A rotating shaft enters a vacuum chamber through magnetic fluid, so that no lip rubs on it. Two like rings, one on each side of a ring magnet, lead the field to the shaft and hold the fluid there. Please design that ring.

- Housing: non-magnetic, with a 42 H7 bore that also seats the shaft's bearings. The two rings and the magnet fill 18 of its length.
- Magnet: 41 outside, 25 inside, 4 thick, magnetised through its thickness.
- Shaft: magnetic, 19.98 across. Within each ring's length it has four grooves, 1 wide at 1.5 pitch, centred.
- The fluid needs a gap of about 0.1.

The shaft turns at 30 rpm for whole runs. There is 1 bar across the seal and high vacuum on one side, so gas mustn't pass round the ring's outside either. Two per machine, 60 a year.

The ring has to be magnetic and fit for vacuum, which points to ferritic stainless 430. It is turned from bar.

Its length is what the stack leaves: (18 - 4) / 2 = 7. The 20.2 bore gives a gap of (20.2 - 19.98) / 2 = 0.11. The field gathers at the five lands that the shaft's four grooves leave under the ring, so the fluid forms five seals one behind the other.

The gap must be even all round. The outside is therefore 41.98, only 0.01 clear per side in the bore that also centres the bearings, and bore and outside are finished in one chucking.

Fluid can't seal the joint with the housing, so a groove round the outside takes a 39 x 2 O-ring. The groove's floor is 39 across, which squeezes the cord from 2 to 1.5. It is 2.6 wide and sits mid-length, with 2.2 of metal on each side.

The model, in OpenSCAD:

```openscad
// Pole piece.

$fn = 96;
eps = 0.01;

GROOVE_WIDE = 1.3;
SLIP = 0.02;
HOUSING_BORE = 42;  // outside of the 6004 bearing
SHAFT_D = 20;
POLE_T = 7;
POLE_GAP = 0.1;
POLE_SEAL = [39, 2];  // groove bottom diameter, cord


// A groove round the outside, for an O-ring whose middle lies at z.
module rod_groove(bore, cord, z) {
    width = GROOVE_WIDE * cord;
    rotate_extrude()
        translate([bore / 2, z - width / 2])
            square([cord, width]);
}


difference() {
    cylinder(d = HOUSING_BORE - SLIP, h = POLE_T);
    translate([0, 0, -eps])
        cylinder(d = SHAFT_D + 2 * POLE_GAP, h = POLE_T + 2 * eps);
    rod_groove(POLE_SEAL[0], POLE_SEAL[1], POLE_T / 2);
}
```
